- Left outer part of a silver robot's chest front. It has to look like one piece with the middle part.
- From the waist joint: X to the robot's left, −Y forward, Z up.
- Middle part: ends at x 81, with a 3 mm wall, and is joined for good. It has sunk vents up to x 69, and a neck collar 150 in diameter round the Z axis.
- Back shell: meets this part at y 0.
- Rib shell below: in front view at y −155 the dividing line runs through x 81, z 224; 118, 234; 157, 316; 178, 345. It drops 0.6 for each mm rearward.
- Support: a pillar from the frame ends at x 128, y −56, z 292, with an M4 thread.
- Shoulder bracket: turns about an X axis at y 0, z 340, sweeping 118 diameter from x 180 outward.
- Guests may lean a hand on it. The chest front is taken off for service.
- One per robot, 6 a year.

The join to the middle part must vanish under paint and still carry a hand's push. A tongue 12 wide and 2 thick therefore grows out of this part's wall and lies under the neighbour, with 0.15 left for epoxy. It stops short of the sunk vents. The edges butt at x 81 and are filled over.

The shell is printed in PA12 with a 3 mm wall, as its double curve and inside post would otherwise need a mould. The post, 12 in diameter, runs back to the pillar and takes a heat-set M4 insert.

The shoulder opening clears a 128 circle, which leaves at least 5 round the turning bracket. A raised collarbone runs along the top into that opening.

The lower edge follows the bevelled line over the ribs, so the chest reads as a plate lying on them. Where the cut runs through the wall at a slant it would end in a knife edge; there it is taken back to a land of about 1.

The part in CadQuery (millimetres):

```python
"""Left pectoral."""

import math
import cadquery as cq

SHOULDER_H = 340
FAR = 600


def block(x0, x1, y0, y1, z0, z1):
    return cq.Workplane("XY", origin=(x0, y0, z0)).box(x1 - x0, y1 - y0, z1 - z0, centered=False)


def section(z, half, front, back, n, mid, count):
    """A closed curve at height z. n: 2 is an ellipse, 3 full; mid: where it is widest."""
    points = []
    for k in range(count):
        turn = 2 * math.pi * k / count
        across, along = math.sin(turn), math.cos(turn)
        reach = (abs(across) ** n + abs(along) ** n) ** (-1 / n)
        x, y = half * reach * across, mid + (back - mid if along > 0 else mid - front) * reach * along
        points.append(cq.Vector(x, y, z))
    return cq.Wire.assembleEdges([cq.Edge.makeSpline(points, periodic=True, parameters=list(range(count + 1)))])


def even(rows, count):
    """Rows at even steps, on curves through the given ones that never overshoot them."""
    steps = [math.hypot(b[0] - a[0], max(abs(v - u) for u, v in zip(a[1:4], b[1:4]))) for a, b in zip(rows, rows[1:])]
    rates = [[(v - u) / h for u, v in zip(a, b)] for a, b, h in zip(rows, rows[1:], steps)]
    slopes = [rates[0], *([2 * p * q / (p + q) if p * q > 0 else 0 for p, q in zip(a, b)] for a, b in zip(rates, rates[1:])), rates[-1]]
    run, out = [sum(steps[:k]) for k in range(len(steps) + 1)], []
    for i in range(count):
        s = i * run[-1] / (count - 1)
        k = min(sum(r <= s for r in run) - 1, len(steps) - 1)
        t, h = (s - run[k]) / steps[k], steps[k]
        out.append([(1 + 2 * t) * (1 - t) ** 2 * a + t * (1 - t) ** 2 * h * p + t * t * (3 - 2 * t) * b + t * t * (t - 1) * h * q for a, b, p, q in zip(rows[k], rows[k + 1], slopes[k], slopes[k + 1])])
    return out


def inset(rows, wall):
    """The rows of the surface that lies a wall further in."""
    out = []
    for k, (z, half, front, back, *rest) in enumerate(rows):
        a, b = rows[max(k - 1, 0)], rows[min(k + 1, len(rows) - 1)]
        leans = [math.atan2(sign * (b[i] - a[i]), b[0] - a[0]) for i, sign in ((1, 1), (2, -1), (3, 1))]
        rise = wall * math.sin(sum(leans) / 3)
        side, fore, aft = ((wall - rise * math.sin(lean)) / math.cos(lean) for lean in leans)
        out.append((z + rise, half - side, front + fore, back - aft, *rest))
    return out


def body(rows, wall=0, levels=16, count=28):
    """A smooth solid through rising rows (z, half width, front, back, n, mid), or what lies a wall inside it."""
    rows = even(rows, levels)
    if wall:
        rows = inset(rows, wall)
    return cq.Workplane(obj=cq.Solid.makeLoft([section(*r, count) for r in rows]))


WALL, SEAM = 3, 0.3  # wall and half the gap between two shells
POST_D, INSERT_D, INSERT_L = 12, 5, 8  # posts for heat-set inserts
LAP, LAP_T, LAP_ROOT, LAP_MARGIN, BOND_LINE = 12, 2, 8, 3, 0.15  # a lap's width, thickness and root; how far it stays from the shell's edges
RIBS = ((-86, 141, -98, 112, 2.4, 0), (-40, 153, -108, 116, 2.5, 0), (46, 146, -120, 108, 2.5, 0), (116, 154, -130, 108, 2.6, 0), (202, 174, -130, 114, 2.7, 0), (300, 192, -137, 120, 2.7, 0))
CHEST = ((170, 166, -146, 112, 2.7, 0), (202, 174, -154, 114, 2.7, 0), (255, 187, -159, 119, 2.7, 0), (305, 195, -143, 120, 2.7, 0), (345, 194, -116, 110, 2.8, 0), (374, 189, -84, 88, 3, 0), (388, 182, -56, 62, 3.2, 0), (393, 170, -30, 36, 3.2, 0))
PECTORAL, PECTORAL_Y, PECTORAL_DROP = ((0, 290), (38, 213), (118, 234), (157, 316), (178, 345), (240, 345), (240, 560), (0, 560)), -155, 0.6
BACK_SEAM = 202
SIDE_SEAM = 81
VENT_X, VENT_Z, VENT_H, VENT_W = 61, 317, 44, 15
COLLARBONE = ((88, -97, 358, 5), (120, -89, 357, 16), (150, -76, 356, 22), (179, -52, 355, 25))  # x, y, z and diameter along it
ARMHOLE, ARMHOLE_X = ((-12, 226), (34, 262), (62, 312), (52, 360), (0, 382), (-58, 360), (-84, 312), (-62, 266), (-12, 226)), 135
SHOULDER_ROOM_D, SHOULDER_ROOM_X = 128, 176
COLLAR_D, COLLAR_Z = 150, 352
EDGE_BACK = 2.5
PECTORAL_EDGES = ((116, -100, 196), (137, -89, 235), (158, -76, 271)), ((156, -78, 269), (166, -66, 275))
POST_X, POST_Z = 128, 292
BACKBONE_Y = 44
STANDOFF_L = 100


def pectoral(lift=0):
    """All that lies above the bevelled lower edge of the chest plate."""
    start = -200
    rim = [cq.Vector(x, start, z + lift + (PECTORAL_Y - start) * PECTORAL_DROP) for x, z in PECTORAL]
    face = cq.Face.makeFromWires(cq.Wire.makePolygon(rim, close=True))
    return cq.Workplane(obj=cq.Solid.extrudeLinear(face, cq.Vector(0, 1, -PECTORAL_DROP) * (20 - start)))


def armhole():
    shoulder = cq.Workplane("YZ", origin=(SHOULDER_ROOM_X, 0, SHOULDER_H)).circle(SHOULDER_ROOM_D / 2).extrude(FAR)
    return cq.Workplane("YZ", origin=(ARMHOLE_X, 0, 0)).spline(ARMHOLE, makeWire=True).extrude(FAR).union(shoulder)


def chest_room():
    """The room in the shell, with a post left standing in it."""
    post = cq.Workplane("XZ", origin=(POST_X, BACKBONE_Y - STANDOFF_L, POST_Z)).circle(POST_D / 2).extrude(FAR)
    return body(CHEST, WALL).intersect(pectoral(2 * WALL)).union(body(RIBS, 10, levels=12)).cut(post)


def chest_shell():
    collarbone = cq.Solid.makeLoft([cq.Wire.makeCircle(d / 2, cq.Vector(*at), cq.Vector(1, 0, 0)) for *at, d in COLLARBONE])
    bore = cq.Workplane("XZ", origin=(POST_X, BACKBONE_Y - STANDOFF_L + 1, POST_Z)).circle(INSERT_D / 2).extrude(INSERT_L + 4)
    chest = (
        body(CHEST)
        .union(cq.Workplane(obj=collarbone))
        .cut(armhole())
        .intersect(pectoral())
        .intersect(block(SIDE_SEAM, FAR, -FAR, -SEAM, -FAR, FAR))
        .cut(chest_room())
        .cut(bore)
    )
    # the thin edges are taken back to a land
    for points in PECTORAL_EDGES:
        path = cq.Workplane("XY").spline(points)
        edge = path.val()
        start = cq.Plane(origin=edge.positionAt(0), normal=edge.tangentAt(0))
        chest = chest.cut(cq.Workplane(start).circle(EDGE_BACK).sweep(path))
    return chest


def chest_lap():
    """A tongue that grows out of the wall and lies a bond line under its neighbour's."""
    collar = cq.Workplane("XY", origin=(0, 0, COLLAR_Z)).circle(COLLAR_D / 2 + 1).extrude(FAR)
    vent = cq.Workplane("XZ", origin=(VENT_X, -10, VENT_Z)).ellipse(VENT_W / 2 + WALL + 1, VENT_H / 2 + WALL + 1).extrude(200)
    region = pectoral(2 * WALL + LAP_MARGIN).cut(collar).cut(vent)
    tongue = body(CHEST, WALL + BOND_LINE).intersect(block(SIDE_SEAM - LAP, SIDE_SEAM, -FAR, -LAP_MARGIN, BACK_SEAM, FAR)).intersect(region)
    root = body(CHEST, WALL / 2).intersect(block(SIDE_SEAM, SIDE_SEAM + LAP_ROOT, -FAR, -LAP_MARGIN, BACK_SEAM, FAR)).intersect(region)
    return tongue.union(root).cut(body(CHEST, WALL + BOND_LINE + LAP_T))


result = chest_shell().union(chest_lap())
```
